Housing for the motor of a kit car, one per car, 100,000 a year. Datum: the rotor's axis and the housing's outer end face on the output side.

- Holds a bought can, 20.1 mm across and 15.1 mm over its flats, 25 mm long. Its front boss is 6.15 × 1.6 mm and its 2 mm shaft stands out 4 mm. A thermal cut-out, 13.5 × 5.4 × 2.4 mm, lies lengthwise on its upper flat from 12 mm along.
- The output axle is parallel, 5.6 mm toward the car's front, with a 4.8 mm journal and an 8.3 mm gear between the end wall and the can.
- A belt on that axle, 5.8 mm outside the end face, pulls down with about 1.5 N and toward the car's front with about 0.9 N.
- Hangs under two beams, centred 12 and 20 mm along, with undersides 12.2 mm above the axis. They have 4.8 mm stud sockets on an 8 mm pitch, in rows 4 mm either side of the axis.
- Two frame members below, also centred 12 and 20 mm along, have their top 10.2 mm under the axis. They end 8.1 mm ahead of it, and their last studs start 9.6 mm ahead.
- A cap closes the far end; about 6 mm behind the can is for wiring.
- The can may reach 70 °C.

Everything must enter from one end, so the case is a cup, 36.6 mm long without its nose, injection moulded in ABS. ABS grips in the beams' sockets, welds to a cap of its own kind and stays firm at 70 °C.

The can is centred by its boss in a 6.2 mm seat. Four slim, drafted lugs hold its flats with 0.06 mm of interference at their outer end and 0.1 mm at the can's front face, so the drafted bore need not fit tightly. The seat is cut away on one side for the gear.

The output journal runs in a 4.9 mm hole. A 3.6 mm nose lengthens this bearing to 5 mm, less the lead-in.

A flat pad carries eight hollow studs. Four serve the two beams, and the rest let the motor hang elsewhere. The belt pulls well outside the studs and would tip the case, so a foot reaches down to about 0.2 mm above the frame, just behind its last studs, and stops the tipping there.

Ribs stiffen the wall, which is about 1.2 mm thick. A chamfer in the mouth leads the cap in and takes the weld's melt.

The part in FreeCAD (millimetres):

```python
"""Motor case. A cup along z with its floor at z = 0: ribs round all but the pad's side, a studded pad on +y, a boss for the axle, and a foot that takes the belt's pull on to the frame."""

from math import radians, sqrt, tan

import FreeCAD as App
import Part
from FreeCAD import Vector

PITCH = 8
GAP = 0.1  # each piece stands this far inside its grid cell
BEAM_H = 9.6
WALL = 1.5
DRAFT = 0.5  # upright walls lean in by this angle
PRESS = 0.06  # interference of the motor's can at the outer end of its lugs; their draft adds to it further in
STUD_H = 1.7
STUD_BORE = 3
STUD_D = 4.83  # the system's stud, as tight in its socket as a hand can press and part
HOLE_D = 4.9  # the system's pin and axle hole
HOLE_Z = 5.8
HUB_D = 7.4
LEAD_IN = 0.3
TYRE_D = 43
CASE_L = 36.6
CASE_D = 23
CASE_RIB_D = 24.4
CASE_RIBS, CASE_RIB_STEP = 17, 15
CASE_BORE = 20.3  # at the floor
CASE_END = 1.4
CASE_PAD = 12.2  # from the motor's axis to the face with the studs
CASE_LEAN = CASE_L * tan(radians(DRAFT + 0.05))
NOSE_L = 3.6  # the boss that bears the motor's axle
FOOT_START, FOOT_REACH, FOOT_W = 7, 9.3, 4
CAN_FLATS = 15.1
CAN_BOSS_D, CAN_BOSS_H = 6.15, 1.6
SHAFT_OUT = 4
FINE_MODULE = 0.4
FINE_PINION_TEETH = 9
FINE_GEAR_TEETH = 19
FINE_Z = CASE_END + 3 * GAP
AXLE_OFFSET = FINE_MODULE * (FINE_PINION_TEETH + FINE_GEAR_TEETH) / 2  # ahead of the rotor, which keeps the belt 1 mm off the rear axle
CAN_Z = FINE_Z + SHAFT_OUT
SEAT_D, SEAT_PLAY, GEAR_ROOM_D = 8.6, 0.05, 9
TRAP = 0.45  # the chamfer in the case's mouth that leads the cap in and takes the weld's melt
LUG_PITCH, LUG_W, LUG_L = 6, 1.2, 2.8
LOW_Z = TYRE_D / 2
SILL_Z = LOW_Z + 2 * PITCH
BRACKET_Z = SILL_Z + 4 * PITCH
REAR_Y = PITCH * 7
MOTOR = (REAR_Y + PITCH, BRACKET_Z - HOLE_Z - CASE_PAD)
FOOT_DROP = MOTOR[1] - (SILL_Z - HOLE_Z + BEAM_H)  # from the motor's axis down to the top of the frame members below

ORIGIN = Vector(0, 0, 0)
UP = Vector(0, 0, 1)


def grid(studs):
    return studs * PITCH - 2 * GAP


def outline(height, points):
    """Closed polygon through (x, y) points at a height."""
    corners = [Vector(x, y, height) for x, y in points]
    return Part.makePolygon(corners + corners[:1])


def rectangle(height, x, y, width, depth):
    """Rectangle at a height, from its corner with the least x and y."""
    return outline(height, [(x, y), (x + width, y), (x + width, y + depth), (x, y + depth)])


def case_room(height, grown):
    """Section of the room in the motor's case, grown from its size at the floor."""
    radius = CASE_BORE / 2 + grown
    side = grid(2) / 2 - (WALL + CASE_LEAN - grown)
    top = CASE_PAD - WALL - CASE_LEAN / 2 + grown
    join = sqrt(radius**2 - side**2)  # where the round meets the pad's sides
    left, right = Vector(-side, join, height), Vector(side, join, height)
    arc = Part.Arc(left, Vector(0, -radius, height), right).toShape()
    square = Part.makePolygon([right, Vector(side, top, height), Vector(-side, top, height), left])
    return Part.Wire([arc] + square.Edges)


def room_loft(*levels):
    """A solid through sections of that room, each given as (z, grown)."""
    return Part.makeLoft([case_room(height, grown) for height, grown in levels], True, True)


lean, seat_h = CASE_LEAN, CAN_Z - CASE_END

# grips one of the can's flats
sections = []
for height, face, thinned in (
    (CASE_END, -PRESS / 2 - GAP / 2, 0),
    (CAN_Z + LUG_L, -PRESS / 2, GAP),
    (CAN_Z + LUG_L + 1, LEAD_IN, 2 * GAP),
):
    width = LUG_W + 2 * (GAP - thinned)
    near = CAN_FLATS / 2 + face
    sections.append(rectangle(height, -width / 2, near, width, CASE_PAD - 1 - near))
lug = Part.makeLoft(sections, True, True)
lugs = [
    lug.translated(Vector(x, 0, 0)).rotated(ORIGIN, UP, angle)
    for angle in (0, 180)
    for x in (-LUG_PITCH / 2, LUG_PITCH / 2)
]

# centres the can by its boss, and is open toward the gear
bore = (CAN_BOSS_D + SEAT_PLAY) / 2
profile = [
    Vector(bore - GAP, 0, CASE_END),
    Vector(SEAT_D / 2 + GAP, 0, CASE_END),
    Vector(SEAT_D / 2, 0, CAN_Z),
    Vector(bore + LEAD_IN, 0, CAN_Z),
    Vector(bore, 0, CAN_Z - LEAD_IN),
    Vector(bore, 0, CAN_Z - CAN_BOSS_H - GAP),
]
seat = Part.Face(Part.makePolygon(profile + profile[:1])).revolve(ORIGIN, UP, 360)
seat = seat.cut(Part.makeCone(GEAR_ROOM_D / 2, GEAR_ROOM_D / 2 + GAP, seat_h, Vector(-AXLE_OFFSET, 0, CASE_END)))

sections = []
for height, grown in ((0, 0), (CASE_L, lean)):
    tip = CASE_RIB_D / 2 - lean + grown
    sections.append(outline(height, [(tip - 1.3, -0.85 - grown), (tip, -0.3 - grown), (tip, 0.3 + grown), (tip - 1.3, 0.85 + grown)]))
rib = Part.makeLoft(sections, True, True)
first = 270 - (CASE_RIBS - 1) / 2 * CASE_RIB_STEP
ribs = [rib.rotated(ORIGIN, UP, first + i * CASE_RIB_STEP) for i in range(CASE_RIBS)]

sections = []
for height, grown in ((0, 0), (CASE_L, lean)):
    width = grid(2) + 2 * (grown - lean)
    sections.append(rectangle(height, -width / 2, CASE_PAD - 6, width, 6))
pad = Part.makeLoft(sections, True, True)

sections = []
for height in (FOOT_START, CASE_L):
    inset = lean * (1 - height / CASE_L)
    sections.append(rectangle(height, inset - FOOT_REACH, inset - FOOT_DROP, FOOT_W, FOOT_W))
foot = Part.makeLoft(sections, True, True)

cup = Part.makeCone(CASE_D / 2 - lean / 2, CASE_D / 2 + lean / 2, CASE_L)

studs = []
for x in (-PITCH / 2, PITCH / 2):
    for i in range(4):
        base = Vector(x, CASE_PAD, (i + 0.5) * PITCH)
        stud = Part.makeCylinder(STUD_D / 2, STUD_H, base, Vector(0, 1, 0))
        studs.append(stud.cut(Part.makeCylinder(STUD_BORE / 2, STUD_H, base, Vector(0, 1, 0))))

nose = Part.makeCone(HUB_D / 2, HUB_D / 2 + GAP, NOSE_L, Vector(-AXLE_OFFSET, 0, -NOSE_L))

part = cup.multiFuse([pad, foot, nose] + ribs + studs).removeSplitter()

room = room_loft((CASE_END, 0), (CASE_L - TRAP, lean), (CASE_L, lean + TRAP))
room = room.cut(seat)
for lug in lugs:
    room = room.cut(lug)
part = part.cut(room)

hole = Part.makeCylinder(HOLE_D / 2, CASE_END + NOSE_L, Vector(-AXLE_OFFSET, 0, -NOSE_L))
countersink = Part.makeCone(HOLE_D / 2, HOLE_D / 2 + LEAD_IN, LEAD_IN, Vector(-AXLE_OFFSET, 0, CASE_END - LEAD_IN))
part = part.cut(hole).cut(countersink)

result = part.removeSplitter()
Part.show(result)
```
